Needed: 200,000 a year of the middle gear in a two-stage drive for a robot vacuum's side brush, 30 to 1 overall.

Heights are from the gearbox floor.
- Input: brass pinion, module 0.5, 10 teeth shifted out by 0.3 module, 17.5 mm away, from 4.2 to 8.7 mm.
- Output: acetal gear, module 0.5, 50 teeth cut for a pinion shifted by 0.3 module, 15 mm away, from 1.0 to 4.4 mm.
- Runs on a fixed 2 mm steel pin at 800 rpm.
- Above it the cover has a thrust boss, 4.2 mm across, at 8.55 mm.
- Torque on this gear: 0.008 N·m running, 0.04 in a jam.
- Greased once for life; it should run quietly.

Thirty to one splits into 6 and 5, so this piece is a 60-tooth wheel and a 10-tooth pinion in one. The wheel sits on top, from 5 to 8.4 mm, because it overlaps the output gear in plan and must pass 0.6 mm above it.

I mould it in nylon (PA6), which runs quietly against both brass and acetal. In a jam the pinion's teeth carry 0.04 / 0.0025 = 16 N over 3.4 mm of face, about 31 MPa; in normal running it is a fifth of that. Shifting the small pinion out by 0.3 module thickens its roots, and leaves about 0.95 mm of wall round the 2.14 mm bore.

The wheel's upper face is cored 1.8 mm deep between hub and rim, so its thickness stays even and it shrinks round. The hub, 7.4 mm across, is wider than the thrust boss, which leaves room for a gate mark outside the rubbing ring. End play is 0.25 mm.

The part in CadQuery (millimetres):

```python
"""Brush idler gear."""

import math
import cadquery as cq

PIN_D = 2
BACKLASH = 0.1
SHIFT = 0.3
PIN_PLAY = 0.14
GEAR_HUB_R = 3.7
BRUSH_STAGES = [(0.5, 10, 60), (0.5, 10, 50)]


def tan(degrees):
    return math.tan(math.radians(degrees))


def polar(r, degrees):
    return r * math.cos(math.radians(degrees)), r * math.sin(math.radians(degrees))


def toothed(stage, wheel, z0, z1):
    """A stage's pinion or wheel: 20 degree involute, one tooth on +x. Pinions under 17 teeth are shifted out."""
    module, count = stage[0], stage[2 if wheel else 1]
    shift = (-SHIFT if wheel else SHIFT) * (stage[1] < 17)
    pitch = module * count / 2
    base = pitch * math.cos(math.radians(20))
    tip = pitch + module * (1 + shift)
    root = pitch - module * (1.25 - shift)

    def involute(r):
        a = math.acos(min(base / r, 1))
        return math.tan(a) - a

    def half(r):
        thickness = module * (math.pi / 2 + 2 * shift * tan(20)) - BACKLASH / 2
        return math.degrees(thickness / (2 * pitch) + involute(pitch) - involute(r))

    def at(k, r, side):
        return polar(r, k * 360 / count + side * half(r))

    start = max(root, base)
    middle = (2 * start + tip) / 3  # each flank is an arc through three points of the involute
    profile = cq.Workplane("XY", origin=(0, 0, z0)).moveTo(*at(0, start, -1))
    for k in range(count):
        profile = (
            profile.threePointArc(at(k, middle, -1), at(k, tip, -1))
            .lineTo(*at(k, tip, 1))
            .threePointArc(at(k, middle, 1), at(k, start, 1))
        )
        if start > root:
            profile = profile.lineTo(*at(k, root, 1)).lineTo(*at(k + 1, root, -1))
        profile = profile.lineTo(*at(k + 1, start, -1))
    return profile.close().extrude(z1 - z0)


def bore(d, z0, z1):
    return cq.Workplane("XY", origin=(0, 0, z0)).circle(d / 2).extrude(z1 - z0)


def web_relief(stage, hub_r, z0, z1):
    """The ring that is cored out of a wheel's face, between hub and rim."""
    rim_r = stage[0] * (stage[2] / 2 - 1.6) - 1.3
    return cq.Workplane("XY", origin=(0, 0, z0)).circle(rim_r).circle(hub_r).extrude(z1 - z0)


def double_gear(wheel_stage, wheel_z, pinion_stage, pinion_z):
    """A wheel and, below it, the next stage's pinion in one, running on a steel pin. The wheel's hub bears on a boss of the case, clear of its gate mark."""
    face, end = wheel_z[1], pinion_z[0]
    return (
        toothed(wheel_stage, True, *wheel_z)
        .union(toothed(pinion_stage, False, *pinion_z))
        .union(bore(3.8, end - 0.3, face))
        .cut(web_relief(wheel_stage, GEAR_HUB_R, face - 1.8, face))
        .cut(bore(PIN_D + PIN_PLAY, end - 1, face))
    )


result = double_gear(BRUSH_STAGES[0], (5, 8.4), BRUSH_STAGES[1], (0.4, 5))
```
